- Job: carry a fan's rotor in two ball bearings. Drive torque does not pass through it.
- Datum: z 0 at the fan wheel's middle, positive toward the rotor bush.
- Bearings: 8 mm bore, inner rings at z 20.5 to 27.5 and z -27 to -20. They must slide on, because a spring preloads them with 23 N.
- Bush: 8.00 mm bore from z 28 to 41, a permanent press fit, flush at z 41.
- A DIN 6799 size 6 retaining ring bears on the rear inner ring's outer face at z -27.
- A cap closes the rear at z -31.4, and the rotor can be pushed 0.5 mm toward it.
- Load: 10 N across the axis at z 0, weight and unbalance together. The rotor hangs on the bush alone, so the load reaches the shaft there.
- 2,600 rpm for 40,000 hours.
- 50,000 a year.

Two fits on one 8 mm bar settle the shape. The journal is 7.99 mm, so the bearings slide under the spring's push. From z 32 to 41 the seat is 8.03 mm, which is 0.03 mm tight in the bush. The thinner journal passes through the bush before the press fit begins. A square edge at the start of the seat would stand 0.015 mm proud of the bush's bore all round and could shave it. So a taper from z 31 to 32 leads from 7.99 to 8.03 mm: its thin end enters the bore with 0.005 mm to spare all round. Between the taper and the front chamfer, 8.5 mm of the seat grips in full.

Strength is no issue: 10 N × 31 mm = 310 Nmm at the taper's thin end, over a section modulus of 50 mm³, gives 6 MPa. Wear under the inner rings matters more, so the shaft is 420 stainless, turned, hardened and then ground.

A groove 6 mm in diameter and 0.75 mm wide takes the 0.7 mm retaining ring. The shaft ends at z -30. That leaves 1.4 mm to the cap, and 0.9 mm when the rotor is pushed back. Both ends have 0.5 mm chamfers, and the rear one starts the shaft into bush and bearings.

The model, in CadQuery:

```python
"""Shaft."""

import cadquery as cq

CUP_TOP = 41
SHAFT_D, JOURNAL_D, SHAFT_SEAT, SHAFT_STEP, SHAFT_END, GROOVE_D, GROOVE_W = 8, 7.99, 8.03, 31, -30, 6, 0.75
SHAFT_LEAD = 1  # length of the taper that leads the seat into the bush
BASE_Z = 27

shaft = (
    cq.Workplane("XY", origin=(0, 0, SHAFT_END))
    .circle(JOURNAL_D / 2)
    .extrude(SHAFT_STEP - SHAFT_END)
    .faces(">Z")
    .workplane()
    .circle(JOURNAL_D / 2)
    .workplane(offset=SHAFT_LEAD)
    .circle(SHAFT_SEAT / 2)
    .loft(combine=True)
    .faces(">Z")
    .workplane()
    .circle(SHAFT_SEAT / 2)
    .extrude(CUP_TOP - SHAFT_STEP - SHAFT_LEAD)
    .faces("<Z or >Z")
    .edges()
    .chamfer(0.5)
)

# groove to DIN 6799
groove = (
    cq.Workplane("XY", origin=(0, 0, -BASE_Z - 0.7))
    .circle(SHAFT_D)
    .circle(GROOVE_D / 2)
    .extrude(GROOVE_W)
)

result = shaft.cut(groove)
```
